Cooks hold these tongs by the backs of two steel arms, with wet or greasy hands. This part is the soft surface on the narrower arm.

Datum: the tongs' pivot, tips to -x, back to +y, arm's mid-plane z 0, in mm.

- The arm's back is flat at y 10.8 over a width of 16, and 0.8 thick. At x 9.5 it bends down.
- It has 23 holes of 2.4: eleven pairs at z ±5.2, every 10.5 from x 2.5 to -102.5, and one at x -104.5, z 0.
- Under the back, a hinge stop bears on the floor from x 4.9 to 8 when the tongs are open, and spring wire runs within 3.4 of the mid-plane.
- The thumb presses at x -85 with up to 40 N and should find its place by feel.
- Nothing for the hand lies ahead of x -119, or above y 17.
- 100 °C, dishwasher. 300,000 a year.

A thermoplastic elastomer is moulded directly on the arm, which saves gluing. Its grade must be proven at 100 °C.

The pad runs from x -107 to 9 and is 14 mm wide. That leaves 1 mm of flat steel along each side, and 0.5 mm behind the rear end, for the mould to shut on. The elastomer flows through the 23 holes and forms heads 3.8 mm across and 1 mm high under the floor. The two rows of holes come within 0.6 mm of the pad's edges, where peeling would start, and the single stud holds the front end.

The crown stands about 5 mm proud and is rounded across at 13 mm radius to fill the palm. In front it drops to 2.5 mm, with a ramp between x -76 and -67, so the thumb finds its rest at x -85. The sides have 5° of draft, and the upper edges are rounded by 0.6 mm.

CAD program (CadQuery, mm):

```python
"""Grip."""

import cadquery as cq

SHEET = 0.8
BACK = 10.8
FLOOR = BACK - SHEET
GRIP_FROM, GRIP_TO, GRIP_EDGE_R, GRIP_DRAFT = -107, 9, 0.6, 5
GRIP_W, GRIP_END_R, GRIP_CROWN_R = 14, 5, 13
GRIP_CROWN = [(GRIP_FROM - 2, 15.8), (-70, 15.7), (-45, 15.7), (-20, 15.9), (-4, 15.7), (GRIP_TO + 3, 13)]
THUMB_TOP = 13.3
THUMB_RAMP = (-76, -67)
THUMB_R = 25
STUD_X, STUD_PITCH, STUD_PAIRS, STUD_Z = 2.5, 10.5, 11, 5.2  # a row of studs holds down each edge, clear of the spring's legs
STUDS = [(GRIP_FROM + 2.5, 0), *((STUD_X - k * STUD_PITCH, z) for k in range(STUD_PAIRS) for z in (STUD_Z, -STUD_Z))]
STUD_D, STUD_HEAD_D, STUD_HEAD_H = 2.4, 3.8, 1


def make_grip():
    outline = cq.Sketch().rect(GRIP_W, GRIP_TO - GRIP_FROM).vertices().fillet(GRIP_END_R)
    grip = (
        cq.Workplane("ZX", origin=((GRIP_FROM + GRIP_TO) / 2, BACK, 0))
        .placeSketch(outline)
        .extrude(6, taper=GRIP_DRAFT)
    )

    ridge = cq.Workplane("XY").spline(GRIP_CROWN)
    start = ridge.val()
    crown = (
        cq.Workplane(cq.Plane(origin=start.startPoint(), xDir=(0, 0, -1), normal=start.tangentAt(0)))
        .center(0, -GRIP_CROWN_R)
        .circle(GRIP_CROWN_R)
        .sweep(ridge, transition="transformed")
    )
    grip = grip.intersect(crown)

    top = GRIP_CROWN[0][1] + 0.5
    thumb = (
        cq.Workplane("XY", origin=(0, 0, -GRIP_W))
        .polyline([(GRIP_FROM - 1, THUMB_TOP), (THUMB_RAMP[0], THUMB_TOP), (THUMB_RAMP[1], top), (GRIP_FROM - 1, top)])
        .close()
        .extrude(2 * GRIP_W)
        .edges(cq.selectors.NearestToPointSelector((THUMB_RAMP[0], THUMB_TOP, 0)))
        .fillet(THUMB_R)
    )
    grip = grip.cut(thumb)

    grip = (
        grip.faces()
        .filter(lambda f: abs(f.normalAt().y) < 0.2)
        .edges()
        .filter(lambda e: e.BoundingBox().ymin > BACK + 1)
        .fillet(GRIP_EDGE_R)
    )

    studs = cq.Workplane("XZ", origin=(0, BACK, 0)).pushPoints(STUDS).circle(STUD_D / 2).extrude(SHEET)
    heads = (
        cq.Workplane("XZ", origin=(0, FLOOR, 0))
        .pushPoints(STUDS)
        .circle(STUD_HEAD_D / 2)
        .extrude(STUD_HEAD_H, taper=10)
    )
    return grip.union(studs).union(heads)


result = make_grip()
```
